The top hook of a 5 t chain hoist swivels in a housing split down the middle, and this is its front half, with an opposite half behind it. From the middle of the split plane, an 18 mm suspension pin crosses at (-43, 0) and a 12 mm shoulder bolt, 40 mm long under its head, at (43, 0), where it holds the end link of a 10 x 30 mm chain, 33 mm wide; the hook rises at x = 0 with a 38 mm head 11 mm thick and a 26 mm neck 15 mm long. At the pin the half may be 22.4 mm deep and the running chain comes within 20.8 mm of the pin's axis, a 16 mm stay passes between pin and bolt, 57 mm from the pin, and the hook pulls 49 kN, or 73.6 kN in the proof test, shared equally by pin and bolt and by both halves; 3,000 are needed a year.

Splitting the housing lets it close round a hook whose head is forged in one piece with it. The half is drop forged in 42CrMo4, with a flat parting face and 7° of draft on its pads, then machined and tempered.

The hook's head bears on a lip 13.5 mm thick, which fits the 15 mm neck. Both halves together offer about 500 mm², so 49 kN gives 98 MPa.

The pin's ear is 22 mm deep and spreads the pull along the suspension pin. Ears and lip carry 11 to 13 mm from the split, so the load hardly tries to open the halves, and two M8 screws are enough.

The pin's ear has a radius of 19.5 mm and clears the chain by about 1 mm. The other ear has a slot, 5.75 mm deep in this half, for the end link and a step for the next one. A 2 mm counterbore brings the seat to 20 mm, half the bolt's shoulder. The arch between the ears clears the stay.

The model, in CadQuery:

```python
"""Front holder."""

import math
import cadquery as cq

PIN_D = 18
NECK_Y = 90
HEAD_Y = 105
HOOK_TOP = 116
NECK_D = 26
HEAD_D = 38
DRAFT, END_DRAFT = 7, 4
EARS, EAR_D, EAR_T, HOLDER_TOP = 43, 42, 22, 62
HOLDER_SCREWS, LUG_Z = [(-34.5, 38), (34.5, 38)], 11
DEAD_END, DEAD_END_Z, DEAD_END_SINK = 12, 20, 24  # ISO 7379 shoulder screw
SCREW_HOLE, PIN_HOLE, DEAD_END_HOLE = 8.5, PIN_D + 0.5, DEAD_END + 0.2
LINK_ROOM, LINK_SLOT, STEP_Y, STEP_Z = 37, 11.5, 13.5, 14  # room for the chain's first and second link
SWIVEL_BOSS = 52


def rounded(low, high):
    """A symmetric face with a low and a high pair of corners (x, y, radius)."""
    (x0, y0, r0), (x1, y1, r1) = low, high
    face = cq.Sketch().polygon([(-x0, y0), (x0, y0), (x1, y1), (-x1, y1), (-x0, y0)])
    face = face.vertices(">Y").fillet(r1).reset()
    if r0:
        face = face.vertices("<Y").fillet(r0).reset()
    return face


def drafted(low, high, height, edge):
    """A forged pad on z = 0 with draft and a rounded edge."""
    return (
        cq.Workplane("XY")
        .placeSketch(rounded(low, high))
        .extrude(height, taper=DRAFT)
        .faces(">Z")
        .edges()
        .fillet(edge)
    )


def half_round(diameter, y0, y1, edge):
    """Half a forged cylinder that lies along y, with draft on its ends."""
    r, lean = diameter / 2, (diameter / 2 + 1) * math.tan(math.radians(END_DRAFT))
    rod = cq.Workplane("XZ", origin=(0, y1 + 1, 0)).circle(r).extrude(y1 - y0 + 2)
    return (
        cq.Workplane("YZ")
        .polyline([(y0, 0), (y1, 0), (y1 - lean, r + 1), (y0 + lean, r + 1)])
        .close()
        .extrude(r + 1, both=True)
        .intersect(rod)
        .edges("not %LINE")
        .fillet(edge)
    )


SEAT_NECK, SEAT_HEAD = NECK_D + 2.4, HEAD_D + 2
SEAT_LIP, SEAT_FLOOR = HEAD_Y - NECK_Y - 1, HOOK_TOP - NECK_Y


def swivel_seat():
    """The room for a hook's neck and head, which come in at the holder's top."""
    neck = cq.Workplane("XZ", origin=(0, HOLDER_TOP, 0)).circle(SEAT_NECK / 2).extrude(SEAT_FLOOR)
    head = (
        cq.Workplane("XZ", origin=(0, HOLDER_TOP - SEAT_LIP, 0))
        .circle(SEAT_HEAD / 2)
        .extrude(SEAT_FLOOR - SEAT_LIP)
    )
    return neck.union(head)


def holder_forging():
    ears = (
        cq.Workplane("XY")
        .pushPoints([(EARS, 0)])
        .circle(EAR_D / 2 + 0.5)
        .pushPoints([(-EARS, 0)])
        .circle(EAR_D / 2 - 1.5)  # clears the chain on the sheave
        .extrude(EAR_T, taper=DRAFT)
        .faces(">Z")
        .edges()
        .fillet(2.5)
    )
    # the arch clears a stay
    lean = 30 * math.tan(math.radians(DRAFT))
    arch = (
        cq.Workplane("XY")
        .placeSketch(
            rounded((26 - lean, -30 + lean, 0), (26 - lean, 24 - lean, 20 - lean)),
            rounded((26, -30, 0), (26, 24, 20)).moved(cq.Location((0, 0, 30))),
        )
        .loft()
    )
    return (
        drafted((EARS + 19, 4, 3), (EARS, 53, 13), LUG_Z, 2)
        .union(drafted((EARS + 16, 6, 4), (20, 32, 4), 17, 3))
        .union(ears)
        .union(half_round(SWIVEL_BOSS, HOLDER_TOP - 35, HOLDER_TOP - 0.5, 3))
        .cut(arch)
    )


link_slot = (
    cq.Workplane("XY")
    .pushPoints([(EARS, -LINK_ROOM / 2)])
    .slot2D(2 * LINK_ROOM, LINK_ROOM, 90)
    .extrude(LINK_SLOT / 2)
)
step = cq.Workplane("XY", origin=(EARS, -STEP_Y - 20, 0)).box(
    EAR_D + 2, 20, STEP_Z, centered=(True, False, False)
)

half = (
    holder_forging()
    .cut(swivel_seat())
    .cut(link_slot)
    .cut(step)
    .copyWorkplane(cq.Workplane("XY", origin=(0, 0, EAR_T)))
    .pushPoints(HOLDER_SCREWS)
    .hole(SCREW_HOLE)
    .pushPoints([(-EARS, 0)])
    .hole(PIN_HOLE)
    .pushPoints([(EARS, 0)])
    .cboreHole(DEAD_END_HOLE, DEAD_END_SINK, EAR_T - DEAD_END_Z)
)

result = half
```
